A solid slab door, 313 mm wide with upright grain, will cup in a steamy bathroom unless something holds it flat. Please design the strip that does so. Each door has two, so 4,000 a year.

Take the middle of the strip's place on the door's inner face as datum. The door has pilot holes there and 130 mm to either side, for 3.5 mm countersunk screws with 7 mm heads, 25 mm long. The pilots are 12 mm deep. Across its width the door grows or shrinks by up to 1.1 %, and the strip must not hinder that or the slab will split.

With the door shut, the cabinet sides are 159.5 mm away on the hinge side and 160.5 mm on the other. A shelf edge is 32 mm behind the door's face, and a hinge is 28 mm above the datum. Towels and hands pass over the strip.

The strip has to be stiff across the door and keep its length while the slab changes width. Pine with the grain along the strip does both.

It is 300 x 36 x 15 mm. That covers nearly the whole door width, stays at least 9.5 mm clear of the cabinet sides and 17 mm clear of the shelf. At 15 mm thick, a 25 mm screw reaches 10 mm into the door.

The middle screw sits in a round 4 mm hole and fixes the strip. At the outer screws the slab moves 130 x 1.1 % = 1.4 mm, so those holes are slots with 1.5 mm of travel each way. Their countersinks are slotted too, so the heads can slide and still pull the slab flat.

The outer face is rounded by 2 mm along its outline so that towels do not catch.

The part in FreeCAD (millimetres):

```python
"""Batten. The outer screws stand in slots, so that the door can swell and shrink.

The origin is the middle of the outer, bored face; the datum on the door lies at z = -15.
"""

import FreeCAD as App
import Part
from FreeCAD import Vector

T = 15
EASE = 2
BATTEN_L = 300
BATTEN_W = 36
BATTEN_PITCH = 130
SCREW_HOLE = 4
SCREW_SINK = 7
BATTEN_SLOT = 3  # length of the outer screws' travel


def slot(x):
    h = BATTEN_SLOT / 2
    r = SCREW_HOLE / 2
    a = Vector(x - h, -r, -T)
    b = Vector(x + h, -r, -T)
    c = Vector(x + h, r, -T)
    d = Vector(x - h, r, -T)
    wire = Part.Wire([
        Part.LineSegment(a, b).toShape(),
        Part.Arc(b, Vector(x + h + r, 0, -T), c).toShape(),
        Part.LineSegment(c, d).toShape(),
        Part.Arc(d, Vector(x - h - r, 0, -T), a).toShape(),
    ])
    return Part.Face(wire).extrude(Vector(0, 0, T))


# Rounds the outline of the bored face
batten = Part.makeBox(BATTEN_L, BATTEN_W, T, Vector(-BATTEN_L / 2, -BATTEN_W / 2, -T))
outline = [e for e in batten.Edges if e.CenterOfMass.z > -0.001]
batten = batten.makeFillet(EASE, outline)

for x in (-BATTEN_PITCH, BATTEN_PITCH):
    batten = batten.cut(slot(x))

mouths = [
    e
    for e in batten.Edges
    if abs(e.CenterOfMass.x) < BATTEN_PITCH + SCREW_SINK
    and abs(e.CenterOfMass.y) < SCREW_SINK
    and abs(e.CenterOfMass.z) < 1
]
batten = batten.makeChamfer((SCREW_SINK - SCREW_HOLE) / 2, mouths)

sink = (SCREW_SINK - SCREW_HOLE) / 2
batten = batten.cut(Part.makeCylinder(SCREW_HOLE / 2, T, Vector(0, 0, -T)))
batten = batten.cut(
    Part.makeCone(SCREW_HOLE / 2, SCREW_SINK / 2, sink, Vector(0, 0, -sink))
)

result = batten
Part.show(result)
```
